A robot cleaner's charging dock guides the robot home with three infrared beams, which leave the tower through this window at height 88 mm, fanning out from openings about 12 mm behind it that reach 22 mm each side of centre; it should hide the lamps from view and stand wiping, and 50,000 are needed a year. It fills a recess 1.4 mm deep in the tower's crowned front, with a 4 mm ledge around the hole behind. Measured from the floor and the tower's back, the recess starts at height 76.5, where it is 67 mm wide with 3 mm corners, widens by 0.165 mm each side per mm of height, and runs over the top to 2 mm from the back, along a curve that is about 42 mm deep at height 90 and ends about 127 mm up.

The window must look like part of the tower, so its outer face continues the tower's curve and crown. It is about 1.35 mm thick in the 1.4 mm recess, which leaves a film for adhesive on the ledge, and stands 0.15 mm clear at the edges.

Polycarbonate dyed dark passes infrared and hides the lamps. One window covers all three beams: at height 88 the hole behind it reaches 30.7 mm each side, 8.7 mm more than the openings 12 mm behind, which passes light that fans out at up to 36 degrees from their outer edges. Infrared lamps for such beams commonly fall to half strength at 10 to 25 degrees off their axis, so the hole cuts off only a faint rim. So it needs no features of its own and no frame.

The curve bends from nearly upright to nearly level, which rules out a flat sheet; injection moulding gives the shape directly. The mould draws upward, and the gate feeds the lower edge, where the recess hides its stub. Only 0.15 mm is free there, so the stub must be trimmed to 0.1 mm or less.

The part in FreeCAD (millimetres):

```python
"""Dock window."""

import FreeCAD as App
import Part
from FreeCAD import Vector

BAND = ((51.3, 0), (51, 78), (43.5, 120), (-2, 125))
BAND_CROWN = 2.4
WINDOW_LOW, WINDOW_HALF = 76.5, 33.5
WINDOW_FLARE, WINDOW_T = 0.165, 1.4


def band_form(inset=0):
    """The crowned middle of the tower, drawn wider than it stays."""
    sections = []
    for y, lift in ((-52 - inset, 0), (0, BAND_CROWN), (52 + inset, 0)):
        (x0, z0), (x1, z1), (x2, z2), (x3, z3) = BAND
        net = [
            Vector(x0 - inset, y, z0 - 1 - inset),
            Vector(x1 - inset, y, z1),
            Vector(x2 - 0.72 * inset + lift / 3, y, z2 - 0.8 * inset + lift * 0.7),
            Vector(x3 - inset / 4, y, z3 - inset + lift),
        ]
        heel = Vector(net[3].x, y, net[0].z)
        curve = Part.BezierCurve()
        curve.setPoles(net)
        sections.append(Part.Wire([
            curve.toShape(),
            Part.makeLine(net[3], heel),
            Part.makeLine(heel, net[0]),
        ]))
    return Part.makeLoft(sections, True, False, False, 8)


def window_room(grow=0):
    low, half = WINDOW_LOW - grow, WINDOW_HALF + grow
    wide = half + (140 - low) * WINDOW_FLARE
    start, end = 2 - grow, 75
    points = [Vector(start, y, z) for y, z in ((-half, low), (half, low), (wide, 140), (-wide, 140))]
    face = Part.Face(Part.makePolygon(points + points[:1]))
    room = face.extrude(Vector(end - start, 0, 0))
    corners = [e for e in room.Edges
               if abs(e.CenterOfMass.z - low) < 0.01 and abs(e.CenterOfMass.y) > 1]
    return room.makeFillet(3, corners)


window = band_form().common(window_room(-0.15))
window = window.cut(band_form(WINDOW_T - 0.05))

result = window
Part.show(result)
```
